One gear of a miniature gearbox needs a fixed axle that spans the whole frame, because the middle plate is cut away there. From the front plate's outer face, the front plate runs from 0 to 0.9 mm with a 1.12 mm hole, and the rear plate from 8.4 to 9.2 mm with a 0.78 mm hole. The motor's flange closes the rear face and the housing the front one. The gear has a 0.83 mm bore and occupies 3.4 to 8.3 mm; the axle must also stop it from sliding forward. Its teeth push sideways with about 6.3 N at 4.75 mm and 2.2 N at 6.63 mm, at about 300 rpm in grease. The axle goes in from the front, 50,000 times a year.

Nothing supports this axle for 7.5 mm, so bending sets the material. Taking both loads in the same direction, the moment is about 14 N mm, and a 0.8 mm section sees 14 / 0.050 = 280 MPa. Hardened 420 stainless bears that easily and gives the gear a hard surface to run on.

The pin is 0.8 mm where the gear turns, leaving 0.03 mm of play, and the same diameter presses 0.02 mm tight into the rear plate. In front it is 1.1 mm up to 3.35 mm. That step is the gear's thrust face, 0.05 mm in front of it, and saves a loose washer. With 0.1 mm more before the rear plate, the gear floats 0.15 mm in all. The thick end slips into the front plate's hole.

At 9.2 mm long it ends flush with both outer faces, and the motor's flange tells the assembler when it is home. It is cut from wire, hardened, and plunge-ground centreless with its shoulder. Both ends are chamfered to find their holes.

The part in OpenSCAD (millimetres):

```openscad
// Second gear pin. Its shoulder is the second gear's thrust face toward the front plate.

$fn = 96;

BOX_L = 9.2;
SECOND_PINION = [3.5, 6.25];
GEAR_FLOAT = 0.05;
NOSE_L = 0.1;
PIN_D = 0.8;
PIN_SHOULDER_D = 1.1;
SHOULDER_AT = SECOND_PINION[0] - NOSE_L - GEAR_FLOAT;

module pin(d, length) {
    chamfer = d / 4;
    rotate_extrude()
        polygon([
            [0, 0],
            [d / 2 - chamfer, 0],
            [d / 2, chamfer],
            [d / 2, length - chamfer],
            [d / 2 - chamfer, length],
            [0, length]
        ]);
}

difference() {
    pin(PIN_SHOULDER_D, BOX_L);
    translate([0, 0, SHOULDER_AT])
        linear_extrude(BOX_L)
            difference() {
                circle(PIN_SHOULDER_D);
                circle(PIN_D / 2);
            }
}
```
